This piece extends the heel of a pallet fork sideways, from a tine to the foot of the backrest's outer rail. Measure y from the fork's middle, heights from the tines' top, and depth from the backrest's rear face.
- Inner end: welded to a flat steel plate whose outer face is at y = 480. The plate offers heights 0 to -100 and depths -10 to 85.
- Outer end: a hollow rail, 50 wide and 80 deep (depths 0 to 80), stands on it at y = 1,115, at height 0.
- The pallet's runner stands in front, from depth 90 on.
- The ground is at height -128 when the fork is level.
- With the pack tipped back, the rail's foot presses rearward with up to 2.8 kN.
- 120 a year, outdoors.

The wing is a cantilever 635 mm long from plate to rail. I use hollow section 100 x 80 x 4 in S355, welded at both ends.

Its depth of 80 matches the rail's foot, so the rail can be welded on all round. The front stays 10 mm behind the pallet's runner. The height of 100 uses the plate's full land and leaves 28 mm to the ground.

The load gives 2.8 kN × 635 mm = 1.8 kN m, or 53 MPa on 33,500 mm³. The end moves about 0.8 mm, so the rail stays in line with the rest of the backrest.

The tube is sawn to 660, which ends it at y = 1,140, flush with the outside of the rail. Left open, 28 mm above the ground, that end would let in rain and mud, which rust the wing from inside, where paint doesn't reach. So it has a cap, a steel plate 96 x 76 x 4 welded on all round, which brings the end to y = 1,144. The cap lies 2 mm inside the tube's outline, which leaves a ledge for the weld, and its corners are rounded to 6 to follow the tube's. Turned end for end, the same wing fits the other side of the fork.

CAD program (CadQuery, mm):

```python
"""Heel wing."""

import cadquery as cq


INNER_Y = 420
BACK_Z = (100, 180)
HEEL_X = (-700, -600)
SIDE_Y = 1115
HEEL_PLATE_T = 10


def oblong(us, vs, r, a, b):
    size = us[1] - us[0], b - a, vs[1] - vs[0]
    centre = sum(us) / 2, (a + b) / 2, sum(vs) / 2
    return cq.Workplane("XY").box(*size).edges("|Y").fillet(r).translate(centre)


def box_tube(us, vs, wall, a, b):
    """A hollow section to EN 10219."""
    bore = oblong((us[0] + wall, us[1] - wall), (vs[0] + wall, vs[1] - wall), wall, a, b)
    return oblong(us, vs, 2 * wall, a, b).cut(bore)


WING_Y = (INNER_Y + 50 + HEEL_PLATE_T, SIDE_Y + 25)
CAP_T, CAP_LEDGE = 4, 2  # the cap lies so far inside the tube's outline, for its weld


def make_heel_wing():
    """It carries the heel on, outside a tine.

    x runs up, with the tines' top at -600; z runs forward, with the backrest's rear face at 100.
    y = 0 is the tube's own middle, 810 from the fork's; the capped outer end is at +y.
    """
    end = (WING_Y[1] - WING_Y[0]) / 2
    tube = box_tube(HEEL_X, BACK_Z, 4, -end, end)
    cap = oblong(
        (HEEL_X[0] + CAP_LEDGE, HEEL_X[1] - CAP_LEDGE),
        (BACK_Z[0] + CAP_LEDGE, BACK_Z[1] - CAP_LEDGE),
        6,
        end,
        end + CAP_T,
    )  # keeps rain and mud out
    return tube.union(cap)


result = make_heel_wing()
```
